- Fixes a steel wire-guide tube to the side of a laser welding head; the setter must be able to slide the tube up or down and lock it again.
- Datum: the tube's axis, at the middle of the clamp's height. x forward, z up along the tube.
- Tube: 12 mm outside, parallel to the head's side face, with its axis 13 mm from it. It reaches 295 mm above the datum and 59 mm below, with a union on each end, 20 mm across, that covers the last 20 mm of the tube.
- Head: two M5 threads in the face, 11 deep, at x = 18, z = ±20.
- Load: the wire liner may snag and pull 100 N along the face, at the tube's top.
- Spatter and warmth from the weld.
- 80 a year.

The tube's long upper end sets the size. A 100 N snag there makes 29.5 N m, so the clamp grips over 70 mm of height. Its two screws, 40 apart, share that as roughly 740 N each way. The pull itself brings the upper one to 790 N, which its clamping friction can carry.

I mill it from 6061-T6 bar as a plain block, 40 × 70 × 25. A bore of 12.1 runs down its length, close enough to guide the tube and free enough to slide. About 7 mm of metal lies between bore and head, and 6 on the outer side. One M5 set screw in the outer face, at mid-height, locks the tube, so the height is set without loosening the block. From the height given, the tube can rise 4 mm before its lower union meets the block.

The screws stand beside the bore, not across it. The unions are wider than the bore, so the clamp goes on the tube before them.

CAD program (FreeCAD, mm):

```python
"""Lance clamp. The origin lies on the laser beam: the brief's datum is at (-14, -58, -205) here, and the head's side face at y = -45. x and z run as in the brief."""

import FreeCAD as App
import Part
from FreeCAD import Vector

CLEAR = {3: 3.4, 4: 4.5, 5: 5.5, 6: 6.6, 8: 9, 10: 11, 12: 13.5, 16: 17.5, 20: 22}  # ISO 273
BLOCK = 45
LANCE_AT = (-14, -58)
LANCE_D = 12
LANCE_CLAMP, LANCE_CLAMP_Y = (-26, 14, -240, -170, 3), -70
LANCE_TAPS = ((4, -185), (4, -225))


x0, x1, z0, z1, radius = LANCE_CLAMP
thickness = -BLOCK - LANCE_CLAMP_Y
clamp = Part.makeBox(x1 - x0, thickness, z1 - z0, Vector(x0, LANCE_CLAMP_Y, z0))
clamp = clamp.makeFillet(radius, [e for e in clamp.Edges if e.BoundBox.YLength > thickness / 2])

clamp_holes = [
    Part.makeCylinder(CLEAR[5] / 2, thickness, Vector(x, LANCE_CLAMP_Y, z), Vector(0, 1, 0))
    for x, z in LANCE_TAPS
]
lance_hole = Part.makeCylinder((LANCE_D + 0.1) / 2, 70, Vector(*LANCE_AT, z1), Vector(0, 0, -1))
lance_set = Part.makeCylinder(5 / 2, 7, Vector(LANCE_AT[0], LANCE_CLAMP_Y, -205), Vector(0, 1, 0))

result = clamp.cut(clamp_holes).cut(lance_hole).cut(lance_set)
Part.show(result)
```
